One gear is to serve all three reduction stages of a small crawler's gearbox. It meshes with a 14-tooth pinion at 13.5 mm between centres, or with a 12-tooth pinion at 13.0 mm; both are module 0.5, 20 degrees, with a profile shift of +0.3. It sits on a knurled shaft seat of 4.53 mm, and along the shafts the next gear begins 3.6 mm further on. In the last stage it has to pass 0.76 N m when a wheel jams. The gears run in grease in a closed case, and we need 60 a year.

Both centre distances give the same answer: (14 + 40) x 0.25 = 13.5 mm and (12 + 40) x 0.25 = 13.0 mm, so the gear has 40 teeth. The pinions are shifted by +0.3 to avoid undercut at 12 teeth. A shift of -0.3 here keeps the standard distances and makes the tip diameter 20.7 mm.

The face is 3 mm wide, which leaves 0.6 mm to the next gear. At 0.76 N m the teeth carry 760 / 10 = 76 N. With a form factor of about 0.35 that is some 145 MPa, well within heat-treated 42CrMo4.

The bore is 4.5 mm, so the knurls bite in by 0.03 mm on the diameter and no key is needed. A 0.2 mm lead-in starts the press. Bore, tips and one face are turned in one chucking and the teeth hobbed on the bore, so that they run true.

CAD program (CadQuery, mm):

```python
"""Spur gear."""

from math import acos, cos, degrees, pi, radians, sin, tan
import cadquery as cq

MODULE, SHIFT, BACKLASH, PRESSURE_ANGLE = 0.5, 0.3, 0.04, 20
GEAR_TEETH = 40
GEAR_W = 3
GEAR_BORE = 4.5


def toward(start, angle, distance):
    return start[0] + distance * cos(radians(angle)), start[1] + distance * sin(radians(angle))


def flank(teeth, module, shift):
    """One involute flank as (radius, angle from the tooth's middle), from root to tip."""
    pitch, alpha = module * teeth / 2, radians(PRESSURE_ANGLE)
    base, root, tip = pitch * cos(alpha), pitch + module * (shift - 1.25), pitch + module * (shift + 1)
    half = (module * (pi / 2 + 2 * shift * tan(alpha)) - BACKLASH) / (2 * pitch) + tan(alpha) - alpha
    points = [(r, degrees(half - tan(acos(base / r)) + acos(base / r))) for r in (base, (base + tip) / 2, tip)]
    return [(root, points[0][1])] + points


def spur_outline(teeth, shift):
    side = flank(teeth, MODULE, shift)
    outline = cq.Workplane("XY")
    for k in range(teeth):
        middle = k * 360 / teeth
        rising, falling = ([toward((0, 0), middle + way * angle, r) for r, angle in side] for way in (-1, 1))
        outline = outline.lineTo(*rising[0]) if k else outline.moveTo(*rising[0])
        outline = (
            outline.lineTo(*rising[1])
            .threePointArc(rising[2], rising[3])
            .lineTo(*falling[3])
            .threePointArc(falling[2], falling[1])
            .lineTo(*falling[0])
        )
    return outline.close()


def make_spur_gear():
    gear = spur_outline(GEAR_TEETH, -SHIFT).extrude(GEAR_W)
    gear = gear.faces(">Z").workplane(origin=(0, 0, GEAR_W)).hole(GEAR_BORE)
    # a lead-in at the mouth of the bore
    mouth = cq.selectors.NearestToPointSelector((0, 0, GEAR_W))
    return gear.faces(">Z").edges(mouth).chamfer(0.2)


result = make_spur_gear()
```
